A robot's head turns on a servo that hangs inside a hollow boss, and this part holds the servo there. Take the boss's top face as datum: its bore is 72 mm, its sides are cut flat 88 mm apart, where the arms' shoulders are bolted on and rise 2 mm and more above that face, and it has four M3 threads on a 79 mm circle; the servo is 46 mm across, ends level with that face and has four M3 threads on a 39 mm circle, while its 28 mm output rises through the middle to a plate that turns 14 mm above. The servo gives 6 N m at peak and carries neck and head, about 2 kg; one goes into each of 50 robots a year.

The part is a flat ring with two centrings, so I turn it from 6061-T6 and drill the screw holes.

It is 87 mm across, just inside the boss's flats, and 11 mm thick, which leaves 3 mm under the turning plate. The 30 mm bore clears the output by 1 mm all round.

A lip 2 mm deep on the underside does both centrings: its outside fits the boss's 72 mm bore, and its inside fits the 46 mm servo.

Both screw circles are counterbored from above, 6.5 mm deep. The heads stay below the surface, and 4.5 mm is left to clamp. Outside the 79 mm circle only about 1 mm of wall remains beside the counterbores, which carries no load.

Four M3 screws at about 2.2 kN hold 4 x 2,200 x 0.2 x 0.0195 = 34 N m at the servo, far above 6.

CAD program (FreeCAD, mm):

```python
"""Neck ring."""

import math
import FreeCAD as App
import Part
from FreeCAD import Vector

CLEAR = {2: 2.4, 2.5: 2.9, 3: 3.4, 4: 4.5, 5: 5.5, 6: 6.6, 8: 9}
COUNTER = {2: 4.3, 2.5: 5, 3: 6, 4: 7.5, 5: 9, 6: 11, 8: 14}
SLIP = 0.04  # play of the lip's two fits, on diameter: off its outside, added to its inside
LEAD = 0.5  # lead-in chamfers
GRIP = 4.5  # metal under the screw heads
BOSS_BORE = 72
RING_D = 87
RING_T = 11
RING_PCD = 79
SERVO_D = 46
SERVO_PCD = 39
SERVO_OUT = 28


def polar(r, angle, z=0):
    return Vector(r * math.cos(math.radians(angle)), r * math.sin(math.radians(angle)), z)


def circle_of(pcd, count, z=0, first=0):
    return [polar(pcd / 2, first + 360 * k / count, z) for k in range(count)]


def turned(points):
    """The half section of a round piece through (diameter, z), or (diameter, z, chamfer)."""
    profile = []
    for before, here, after in zip(points[-1:] + points[:-1], points, points[1:] + points[:1]):
        corner = Vector(here[0] / 2, 0, here[1])
        if len(here) == 3:
            for p in (before, after):
                profile.append(corner + (Vector(p[0] / 2, 0, p[1]) - corner).normalize() * here[2])
        else:
            profile.append(corner)
    return Part.Face(Part.makePolygon(profile + profile[:1]))


def screw_holes(piece, spots, size, depth, head):
    down = Vector(0, 0, -1)
    tools = []
    for at in spots:
        tools.append(Part.makeCylinder(CLEAR[size] / 2, depth, at, down))
        tools.append(Part.makeCylinder(COUNTER[size] / 2, head, at, down))
    return piece.cut(tools)


def servo_spots(z):
    return circle_of(SERVO_PCD, 4, z, 45)


section = turned([
    (SERVO_OUT + 2, 0),
    (SERVO_D + SLIP, 0),
    (SERVO_D + SLIP, -2, LEAD),
    (BOSS_BORE - SLIP, -2, LEAD),
    (BOSS_BORE - SLIP, 0),
    (RING_D, 0, 0.4),
    (RING_D, RING_T, 0.4),
    (SERVO_OUT + 2, RING_T, 0.4),
])
ring = section.revolve(Vector(0, 0, 0), Vector(0, 0, 1), 360)
ring = screw_holes(ring, circle_of(RING_PCD, 4, RING_T, 45) + servo_spots(RING_T), 3, RING_T, RING_T - GRIP)

result = ring.removeSplitter()
Part.show(result)
```
